A pinion shaft needs a running surface for its oil seal, and something to pass the clamping force from the teeth to the bearings. One part should do both.

Measure from the bearing's inner ring, toward the teeth. The shaft is Ø12.01. The tooth shoulder, Ø15, stands at 15 mm. On one side the foot of the teeth is cut to a flat, 6.2 mm from the axis and 1.6 mm deep along the shaft. Use it to stop the part creeping round.

The seal is 15 x 21 x 3 and sits between 1 and 4 mm. It is pushed on from the bearing end. The ring that holds it has a Ø15.6 bore.

Speed reaches 1,400 rpm, with oil at 1 bar on one side and oil mist on the other. We make 300 units a year with one each.

At 1,400 rpm the lip rubs at π × 15 mm × 23.3 turns a second = 1.1 m/s, so the surface must be hard and smooth. I turn a sleeve from C45, harden it and grind its Ø15 outside. If it wears it is replaced alone, and the toothed shaft stays.

The bore is Ø12.05, a sliding fit with 0.04 mm of play. The body is 15 mm long and fills the space between inner ring and teeth, so the lock nut clamps it end to end.

On the tooth end I mill away all but one segment, 1.5 mm high, with its flat 6.3 mm from the axis. This dog stands beside the shaft's flat with 0.1 mm of play and cannot turn past it. It is 0.1 mm shorter than the recess, so the clamping force stays on the main face.

A 0.3 mm bevel at the bearing end leads the seal's lip on.

CAD program (build123d, mm):

```python
"""Spacer. The pinion's seal runs on it."""

from build123d import *

END_H = 21
MOTOR_L = 81
BLOCK_H = 37
MOTOR_Z = END_H
BLOCK_Z = MOTOR_Z + MOTOR_L
BLOCK_TOP = BLOCK_Z + BLOCK_H
CARRIER_RIM_H = 3
CART_Z = BLOCK_TOP + CARRIER_RIM_H
CART_SHOULDER = 64.5
VALVE_BORE = (7, 56)
NUT_Z = CART_Z + VALVE_BORE[1] + 1.5
NUT_L = 30
SPIGOT_L = 8
PINION_Z = NUT_Z + NUT_L - SPIGOT_L
BEARING = (12, 24, 6)  # 71901
TEETH_FROM = 39.5
NOSE_Z = CART_Z + CART_SHOULDER
BEARING_SHOULDER = 26.5
SHIM_T = 1
BEARING_Z = NOSE_Z + BEARING_SHOULDER + SHIM_T
GLAND_Z = BEARING_Z + 2 * BEARING[2]
PINION_SEAL = (15, 21, 3)
SPACER_D, SPACER_BORE, SPACER_EDGE = PINION_SEAL[0], 12.05, 0.3
SPACER_L = PINION_Z + TEETH_FROM - GLAND_Z
DOG_H = 1.5
DOG_Y = 6.3


def turned(outline, mode=Mode.ADD):
    """Revolves an outline of (diameter, height) about Z."""
    with BuildSketch(Plane.XZ, mode=Mode.PRIVATE) as section:
        Polygon(*[(d / 2, z) for d, z in outline], align=None)
    revolve(section.sketch, Axis.Z, mode=mode)


SPACER_OUTSIDE = [(SPACER_D - 2 * SPACER_EDGE, 0), (SPACER_D, SPACER_EDGE), (SPACER_D, SPACER_L + DOG_H)]

with BuildPart() as spacer:
    turned([(SPACER_BORE, 0), *SPACER_OUTSIDE, (SPACER_BORE, SPACER_L + DOG_H)])
    with Locations((0, -DOG_Y, SPACER_L)):
        Box(2 * SPACER_D, SPACER_D, DOG_H, align=(Align.CENTER, Align.MIN, Align.MIN), mode=Mode.SUBTRACT)

result = spacer.part
```
